Please design the wheel for a floor-cleaning pool robot. It runs free on a fixed 4 mm stainless pin whose axis is 19 mm above the pool floor. The pin is held in two fork legs, 22.0 mm apart at the pin and 21.6 at the crown. The underside of the crown is 21.3 mm above the pin's axis.

Two of the four wheels are castors. Their swivel axis stands 12 mm from the pin and only 3 mm to one side of the wheel's mid-plane, and floor drag has to turn them the same way every time. Under water a wheel carries a newton or two, but up to 40 N when the robot is set down full of water. Speed is about 130 rpm, in chlorinated water with sand and no lubricant. We need 200,000 a year, all alike.

The pin's height sets the diameter: 38 mm, which leaves 2.3 mm under the crown. Acetal suits a wet, ungreased bore on stainless steel. At 40 N the bore sees only about 1.4 MPa, even if just its middle 7 mm carries.

The swivel axis is 3 mm from the mid-plane, so a wide tread could touch the floor on either side of it, and the drag could then turn the castor the wrong way. I make the tread 3.4 wide with rounded corners. Contact stays within 1.7 mm of the middle, always on the same side of the axis.

Beside the tread the body is a drum 30 across and 21 wide. It is hollow from both sides, with a 2 mm web and six ribs a side, so no section is thick. The hub is 21.6 long and has 0.4 of end play at the pin. The bore is 4.2 at the middle and opens outward, so both core pins draw. The mould parts through the middle of the tread.

CAD program (CadQuery, mm):

```python
"""Wheel. About its axle, which runs along z."""

import cadquery as cq

RIB_DRAFT = 0.6
PLAY = 0.3  # between mouldings that slide or turn on each other
WHEEL_R, TREAD_W, DRUM_R, DRUM_W = 19, 3.4, 15, 21
AXLE_D = 4

half = DRUM_W / 2
section = (
    cq.Sketch()
    .polygon([
        (AXLE_D / 2 + 0.1, 0), (WHEEL_R, 0), (WHEEL_R, TREAD_W / 2), (DRUM_R, TREAD_W / 2), (DRUM_R - 0.15, half), (DRUM_R - 1.7, half),
        (DRUM_R - 1.85, 1), (4.3, 1), (4.1, half + PLAY), (AXLE_D / 2 + 0.55, half + PLAY), (AXLE_D / 2 + 0.21, half - 0.1),
        (AXLE_D / 2 + 0.1, 0),
    ])
    .vertices(cq.selectors.NearestToPointSelector((WHEEL_R, TREAD_W / 2, 0)))
    .fillet(1.2)
    .reset()
    .vertices(cq.selectors.BoxSelector((4, 0.5, -1), (DRUM_R + 0.01, TREAD_W / 2 + 0.01, 1)))
    .fillet(0.5)
    .reset()
)
ribs = (
    cq.Workplane("XY")
    .polarArray(8.8, 0, 360, 6)
    .rect(10.4, 1.4)
    .extrude(half - 1, taper=RIB_DRAFT)
)
wheel = (
    cq.Workplane("XZ")
    .placeSketch(section)
    .revolve(360, (0, 0, 0), (0, 1, 0))
    .union(ribs)
    .mirror("XY", union=True)
)

result = wheel
```
